A drip tray under a meat cone needs its raised edge. Datum: the spit's axis, at the level of the tray's flat floor.

The floor ends in front in a half circle of radius 249 mm, and its sides run straight back from there. It is flat to 100 mm behind the axis, then climbs at 9.5° to a back wall 283 mm behind the axis. That wall's top is 52 mm above the flat floor, and its side edges are trimmed to suit the rim.

Slices fall up to 275 mm from the axis and must land inside. A travelling column passes on the left with its face 294 mm from the axis; above it, a cover overhangs from a height of 80 mm. People carry the tray by this edge and wash it daily. We build 120 machines a year.

Slices land outside the floor's edge, so the rim has to lean outward. At 35° and 52 mm high it reaches 286 mm: 11 mm beyond the farthest slice and almost 8 mm short of the column.

I keep the top edge level and the lean constant, so the rim gets lower as the floor climbs, down to 21 mm at the back wall. The surface is then half a cone in front with straight flanks. It unrolls flat, so it can be laser-cut from 1.2 mm stainless 304 and rolled in steps along its generators, with a fold on each side where the floor starts to climb. At 120 a year a drawing die wouldn't pay.

The edges that hands meet are broken by 0.2 mm. The inner corner of the foot stays square, where it is welded to the floor.

The part in CadQuery (millimetres):

```python
"""Tray rim. The origin lies on the spit's axis at the ground, 222 mm below the tray's flat floor; y points to the back."""

from math import cos, radians, sin, tan
import cadquery as cq

SIDES = (-1, 1)
FINE_BREAK = 0.2
BASE_R = 250
DECK_Z = 214
DECK_KINK = 100
DECK_SLOPE = 9.5
RISE = tan(radians(DECK_SLOPE))
BUFFER_H = 8
TRAY_Z, TRAY_TOP, TRAY_BACK, TRAY_FLARE, TRAY_T = DECK_Z + BUFFER_H, 274, 283, 35, 1.2

FLARE = tan(radians(TRAY_FLARE))
TRAY_REAR_Z = TRAY_Z + (TRAY_BACK - DECK_KINK) * RISE
RIM_R, RIM_REAR_X = BASE_R + (TRAY_TOP - TRAY_Z) * FLARE, BASE_R + (TRAY_TOP - TRAY_REAR_Z) * FLARE


def rim_section(side, foot, brim):
    """Across the tray's rim: its foot is welded to the floor on the inside, and the other three edges are broken."""
    foot, brim = cq.Vector(*foot), cq.Vector(*brim)
    down, inward = (foot - brim).normalized(), cq.Vector(-cos(radians(TRAY_FLARE)), sin(radians(TRAY_FLARE)))
    low = [foot + inward * TRAY_T, foot + inward * FINE_BREAK, foot - down * FINE_BREAK]
    high = [brim + down * below + inward * depth for below, depth in ((FINE_BREAK, 0), (0, FINE_BREAK), (0, TRAY_T - FINE_BREAK), (FINE_BREAK, TRAY_T))]
    return [(side * q.x, q.y) for q in low + high]


front, rear = ((BASE_R, TRAY_Z), (RIM_R, TRAY_TOP)), ((BASE_R, TRAY_REAR_Z), (RIM_REAR_X, TRAY_TOP))
rim = cq.Workplane("XZ").polyline(rim_section(-1, *front)).close().revolve(180, (0, 0, 0), (0, 1, 0))
for s in SIDES:
    straight = cq.Workplane("XZ").polyline(rim_section(s, *front)).close().extrude(-DECK_KINK)
    rising = (
        cq.Workplane("XZ", origin=(0, DECK_KINK, 0))
        .polyline(rim_section(s, *front))
        .close()
        .workplane(offset=DECK_KINK - TRAY_BACK)
        .polyline(rim_section(s, *rear))
        .close()
        .loft(ruled=True)
    )
    rim = rim.union(straight).union(rising)

result = rim.faces(">Y").edges().filter(lambda edge: edge.Length() > 2 * TRAY_T).chamfer(FINE_BREAK)
```
